Near the output of a servo, a wheel receives 0.51 N m at stall from a hardened 10-tooth pinion (module 0.4, 25 degrees, shift +0.25) at 9.4 mm centres, at a ratio of 3.7:1, and hands it to a coaxial steel pinion whose 11 teeth (module 0.5, 25 degrees, shift +0.3, thinned by 0.03 mm) are turned down to 6.1 mm at the end. Space is tight: with the wheel's lower face at z = 0, other gears turn below z = -0.55 mm, a fixed thrust face lies at z = 1.8 mm and 0.2 mm of end play is wanted, and a 6.6 mm shaft passes at 11.2 mm from the axis, opposite the driving pinion. Yearly need: 60,000.

End play and thrust face leave 1.6 mm of thickness, so strength has to come from the material. The tooth force is 0.51 N m / 7.4 mm = 69 N. Spread over 1.6 mm of face at module 0.4, I estimate about 390 MPa at the roots, beyond half-hard brass. The wheel is therefore 42CrMo4, blanked from annealed strip, broached and hobbed while soft, then hardened.

It has 37 teeth with 25 degree flanks. A shift of -0.25 cancels the pinion's, so the centres stay at 0.4 x 47 / 2 = 9.4 mm. It also keeps the tips to 15.4 mm, which pass the shaft with 11.2 - 7.7 - 3.3 = 0.2 mm to spare. The teeth are thinned by 0.06 mm for backlash.

Eleven slots in the bore take the coaxial pinion's teeth. Across the slots it is 6.07 mm, 0.03 mm tight on the tips, so the wheel is centred and driven without a separate key.

The model, in build123d:

```python
"""Third wheel."""

from math import acos, cos, degrees, pi, radians, sin, tan
from typing import NamedTuple
from build123d import *

PRESS = 0.04
LIGHT_PRESS = 0.01


class Teeth(NamedTuple):
    module: float
    count: int
    shift: float
    backlash: float
    angle: float = 20
    trim: float = 0  # turned off the tips, on the diameter, so that they keep a land

    @property
    def tip_d(self):
        return self.module * (self.count + 2 + 2 * self.shift) - self.trim

    @property
    def root_d(self):
        return self.module * (self.count - 2.5 + 2 * self.shift)

    @property
    def base_d(self):
        return self.module * self.count * cos(radians(self.angle))

    def half_tooth(self, d):
        """Half the angle that a tooth covers at diameter d."""
        pressure = radians(self.angle)
        thickness = self.module * (pi / 2 + 2 * self.shift * tan(pressure)) - self.backlash
        roll = acos(min(self.base_d / d, 1))
        return degrees(thickness / (self.module * self.count) + tan(pressure) - pressure - tan(roll) + roll)


class Stub(NamedTuple):
    """A pinion's teeth, turned down, key into the broached bore of its wheel, which is centred on their tips."""
    d: float
    length: float
    pilot: float
    tight: float = PRESS


WHEEL_3 = Teeth(0.4, 37, -0.25, 0.06, 25)
PINION_3 = Teeth(0.5, 11, 0.3, 0.03, 25, 0.06)
FACE_3 = 1.6
STUB_3 = Stub(6.1, FACE_3, 5.0, 0.03)


def polar(r, angle):
    return r * cos(radians(angle)), r * sin(radians(angle))


def level(z):
    return Plane.XY.offset(z)


def toothed(teeth, z, tip_d=None):
    """An involute outline at height z, with a tooth on +x."""
    tip_d = tip_d or teeth.tip_d
    foot_d = max(teeth.base_d, teeth.root_d)
    flank = [foot_d, foot_d + 0.4 * (tip_d - foot_d), tip_d]
    pitch, foot = 360 / teeth.count, teeth.half_tooth(foot_d)
    with BuildSketch(level(z)) as sketch:
        with BuildLine():
            for k in range(teeth.count):
                at = k * pitch
                for side in (-1, 1):
                    ThreePointArc([polar(d / 2, at + side * teeth.half_tooth(d)) for d in flank])
                    if foot_d > teeth.root_d:
                        Line(polar(teeth.root_d / 2, at + side * foot), polar(foot_d / 2, at + side * foot))
                ThreePointArc([polar(tip_d / 2, at + side * teeth.half_tooth(tip_d)) for side in (-1, 0, 1)])
                ThreePointArc([polar(teeth.root_d / 2, at + a) for a in (foot, pitch / 2, pitch - foot)])
        make_face()
    return sketch.sketch


def keyed_bore(teeth, stub, z=0):
    """The broached bore of a wheel: one slot for each tooth of the stub, tight on their tips."""
    slot = max(d * sin(radians(teeth.half_tooth(d))) for d in (stub.pilot, teeth.module * teeth.count))
    with BuildSketch(level(z)) as sketch:
        with PolarLocations(stub.d / 2, teeth.count):
            Rectangle(stub.d - stub.pilot + teeth.module, round(slot + LIGHT_PRESS, 2))
        Circle(stub.pilot / 2)
        Circle((stub.d - stub.tight) / 2, mode=Mode.INTERSECT)
    return sketch.sketch


teeth = WHEEL_3
face = FACE_3
mate = PINION_3
stub = STUB_3

with BuildPart() as part:
    extrude(toothed(teeth, 0), face)
    extrude(keyed_bore(mate, stub), face, mode=Mode.SUBTRACT)

result = part.part
```
